We need the centre panel for the top of a floor robot. It frames the turret and holds the keypad down. Measure from the robot's centre, y forward, heights from the deck it lies on.

- Turret collar: 77.6 mm across, at y 5, 3.2 mm high. Screw heads round it rise 0.5 mm over the deck, out to 43.4 mm from its axis.
- Side panel: 1.8 mm thick, with an opening 130.3 mm wide that ends in a half circle round the turret and is open to the front.
- Front rim: radius 149.8 mm, 1.8 mm high.
- Keypad: a 43 × 19 mm oblong with round ends, at y 92.5. It rocks on two trunnions along y, which are 2.4 mm wide and reach 12 mm from its middle and 1.9 mm up.
- Deck, in PC-ABS: slots 3.2 × 4.2 mm at x ±48, y 120 and −22, pointing at their common middle.

It gets wiped, knocked and pressed. 50,000 a year.

The panel is seen and touched most, so I mould it in PC, which takes knocks.

It is 130 mm wide, which leaves 0.15 mm a side to the neighbouring panel. The edge starts level with that panel at 1.8 mm, then a 5 mm bevel rises to 3 mm. The extra thickness pays for two things underneath: a recess 0.9 mm deep over the turret's screw heads, and grooves 2.05 mm deep that keep the keypad's trunnions down with 0.25 mm of play, 0.1 mm of it from the tape under the panel. The turret gets 0.25 mm all round and the keypad 0.3 mm.

Four tapered pins, 3 mm at the root and 1.8 mm long, stand in the deck's slots. PC and PC-ABS don't shrink alike. A pin can shift along its slot while the flanks keep the panel centred. The pins only locate; adhesive tape 0.1 mm thick holds the panel, so no screw shows. The side panel needs the same tape, or the edges won't be level.

CAD program (CadQuery, mm):

```python
"""U panel. z counts from the floor; the top of the deck is at 78.4."""

import cadquery as cq

SIDES = (1, -1)  # right, left
FAR = 200  # beyond the robot
PANEL_R = 149.5
TOP = 80.2
DECK, DECK_TOP = 76.4, 78.4
U_R, U_BEVEL, U_TOP = 65, 5, 81.4
KEY_Y = 92.5
KEY_L = 43
KEY_W = 19
KEY_AXIS = 79.6
KEY_PIN = 0.7
TURRET = (0, 5)
COLLAR_R = 38.8
U_PINS = [(s * 48, y) for y in (120, -22) for s in SIDES]
CAP_RING_R = 44

turret_plane = cq.Workplane("XZ", origin=(*TURRET, 0))
section = [(U_R, DECK_TOP), (U_R, TOP), (U_R - U_BEVEL, U_TOP)]

# the round end and the straight sides of the U
panel = (
    turret_plane.polyline([(0, DECK_TOP), *section, (0, U_TOP)])
    .close()
    .revolve(180, (0, 0, 0), (0, -1, 0))
)
straight = (
    turret_plane.polyline(section + [(-x, z) for x, z in section[::-1]])
    .close()
    .extrude(-(FAR - TURRET[1]))
)
panel = panel.union(straight)

# the bevelled rim of the robot
rim = (
    cq.Workplane("XY", origin=(0, 0, DECK))
    .circle(PANEL_R)
    .extrude(U_TOP + 0.4 - DECK)
    .faces(">Z")
    .chamfer(1.2)
)
panel = panel.intersect(rim)

# the turret's bore with its lead-in
bore_r = COLLAR_R + 0.25
ring_r = CAP_RING_R + 0.5  # room for the screw heads round the turret
bore = (
    turret_plane.polyline(
        [
            (0, DECK_TOP),
            (ring_r, DECK_TOP),
            (ring_r, DECK_TOP + 0.9),
            (bore_r, DECK_TOP + 0.9),
            (bore_r, U_TOP - 0.3),
            (bore_r + 0.3, U_TOP),
            (0, U_TOP),
        ]
    )
    .close()
    .revolve(360, (0, 0, 0), (0, 1, 0))
)
panel = panel.cut(bore)

# the key's slot
key = cq.Workplane("XY", origin=(0, KEY_Y, DECK_TOP))
panel = panel.cut(key.slot2D(KEY_L + 0.6, KEY_W + 0.6).extrude(U_TOP - DECK_TOP))
panel = panel.cut(
    key.rect(2.6, KEY_W + 5.4).extrude(KEY_AXIS + KEY_PIN + 0.15 - DECK_TOP)  # for the trunnions
)

# pins into the deck
pins = (
    cq.Workplane("XY", origin=(0, 0, DECK_TOP))
    .pushPoints(U_PINS)
    .circle(1.5)
    .extrude(DECK + 0.2 - DECK_TOP, taper=3)
)
result = panel.union(pins)
```
